- Carries a game pedal set at the front of a simulator cockpit.
- It spans two 50 mm cross pipes, whose axes are 290 mm apart horizontally and 177 mm vertically. It passes over the lower one and under the upper one, on saddles whose flats are 29 mm from each axis.
- M6 bolts pass through each pipe 80 mm either side of the middle.
- The pedal set has a flat base, 328 x 212 mm, and four M5 threads on 150 (along) x 140 mm. Its rear pair is 116 mm from the heel edge. The base lies over the lower pipe's bolts.
- Two more bolts in the lower pipe, 35 mm either side of the middle, hold the cockpit to its pivot. Their saddles reach 47 mm from the middle. They are fitted after this board and must stay reachable with the pedals off.
- Brake force: 200 N, on a pedal about 130 mm above the board. One a year.

Two things shape this board: the pedals' flat base and the pivot bolts that must be reached past it. I rout it from 9 mm plywood, 404 x 216 mm with 30 mm corners. Over one pipe and under the other, that thickness gives a slope of 20°.

The bolt lines are 333 mm apart along the board. If the whole 200 N bore squarely at mid-span, that would make 16.6 N m, and the pedal's height adds at most 26 N m. Together they stay below 15 MPa, so thicker plywood would only add weight.

A notch in the heel edge, 104 mm wide and 88 mm deep, leaves the pivot bolts and their saddles open. The arms left beside it are 56 mm wide, with the heel bolts in the middle of each. Those holes are countersunk, because the pedal base lies flat on top of them. The two toe holes are plain 6.6 mm, and four 5.5 mm holes take the pedals' screws from below.

The part in CadQuery (millimetres):

```python
"""Pedal board."""

import math
import cadquery as cq

X = cq.Vector(1, 0, 0)
SIDES = (-1, 1)  # right, left


def slope(degrees):
    """The direction in the side view that rises from +x by this angle."""
    return cq.Vector(math.cos(math.radians(degrees)), 0, math.sin(math.radians(degrees)))


CLEAR = {3: 3.4, 4: 4.5, 5: 5.5, 6: 6.6, 8: 9}
SINK_M6 = 13.5  # countersink for ISO 10642 M6
PLY, THIN_PLY = 18, 9
TIMBER_H = 45
DECK = TIMBER_H + PLY
HUB_D = 58
TEE_Z = 33
ELBOW_Z = 38
BEND_Z = 14
HUB_R = HUB_D / 2
CASTER_H = 125
PLATE_T = 10
PLATE_Z = DECK + CASTER_H
RAIL_Z = PLATE_Z + PLATE_T + HUB_R
NIPPLE_L = 66
RISE = slope(45)
FRONT = cq.Vector(0, 0, RAIL_Z)
KNEE = FRONT + X * (TEE_Z + NIPPLE_L + BEND_Z)
NOSE_TEE = KNEE + RISE * (BEND_Z + NIPPLE_L + TEE_Z)
NOSE = NOSE_TEE + RISE * (TEE_Z + NIPPLE_L + ELBOW_Z)
PEDAL_BOLT = 80
PEDAL_BOARD_X, PEDAL_BOARD_W, PEDAL_BOARD_R = (-46, 358), 216, 30  # up the slope from the front tube
PEDAL_NOTCH = (42, 104)  # clears the pivot's bolts
PEDAL_SCREWS = [(u, s * 70) for u in (70, 220) for s in SIDES]
NOSE_REACH = NOSE - FRONT  # the pedal board lies over the front tube and under the nose tube
PEDAL_SLOPE = math.degrees(math.atan2(NOSE_REACH.z, NOSE_REACH.x) - math.asin((HUB_D + THIN_PLY) / NOSE_REACH.Length))
PEDAL_WAY = slope(PEDAL_SLOPE)
HEEL_BOLTS, TOE_BOLTS = ([(u, s * PEDAL_BOLT) for s in SIDES] for u in (0, NOSE_REACH.dot(PEDAL_WAY)))

(heel, toe), (deep, wide) = PEDAL_BOARD_X, PEDAL_NOTCH

notch = (
    cq.Workplane("XY", origin=(heel, 0, 0))
    .rect(2 * (deep - heel), wide)
    .extrude(THIN_PLY)
    .edges("|Z")
    .fillet(8)
)

result = (
    cq.Workplane("XY", origin=((heel + toe) / 2, 0, 0))
    .rect(toe - heel, PEDAL_BOARD_W)
    .extrude(THIN_PLY)
    .edges("|Z")
    .fillet(PEDAL_BOARD_R)
    .cut(notch)
    .faces(">Z")
    .workplane(origin=(0, 0, THIN_PLY))
    .pushPoints(HEEL_BOLTS)
    .cskHole(CLEAR[6], SINK_M6, 90)
    .pushPoints(TOE_BOLTS)
    .hole(CLEAR[6])
    .pushPoints(PEDAL_SCREWS)
    .hole(CLEAR[5])
)
```
